The hydraulic tank of a glass loader has a round service opening of 145 mm in its flat steel lid. A 195 mm steel cover closes it with eight M5 screws, equally spaced on a 170 mm circle, in threads that go right through the 5 mm lid. Design the seal between the two. It meets mineral oil splashes and warm oil vapour at about 55 °C, under no pressure to speak of, and must survive the cover being taken off for work on the pipes inside. The maker needs 25 a year.

Mineral oil settles the material: nitrile rubber resists it and stays elastic at 55 °C. For 25 a year I cut the seal by laser from 2 mm oil-proof sheet, which needs no mould or cutting die.

It is a flat ring that fills the whole land between opening and cover, 195 mm outside and 145 mm inside. The land is 25 mm wide and the screws run along its middle. Their 5.5 mm holes leave almost 10 mm of unbroken rubber on either side, so oil can't creep across the land to a screw hole, and the ring stays in one piece when it is lifted off. It can't stop oil that climbs the screws' threads from inside the tank and gets out under their heads. So the screws go into clean threads with medium-strength thread-locking compound, which seals them and still lets a hand key undo them. It is renewed each time the cover has been off.

The screws squeeze it from 2 to 1.6 mm. That 20 % takes up small unevenness in a welded lid.

The model, in CadQuery:

```python
"""Hatch gasket."""

import math
import cadquery as cq

GASKET_T = 2
HATCH_D = 195
HATCH_HOLE = 145
HATCH_BOLTS = [(85 * math.cos(k * math.pi / 4), 85 * math.sin(k * math.pi / 4)) for k in range(8)]

d = HATCH_D
bore = HATCH_HOLE
t = GASKET_T
bolt_hole = 5.5
bolts = HATCH_BOLTS

result = (
    cq.Workplane("XY")
    .circle(d / 2)
    .circle(bore / 2)
    .pushPoints(bolts)
    .circle(bolt_hole / 2)
    .extrude(t)
)
```
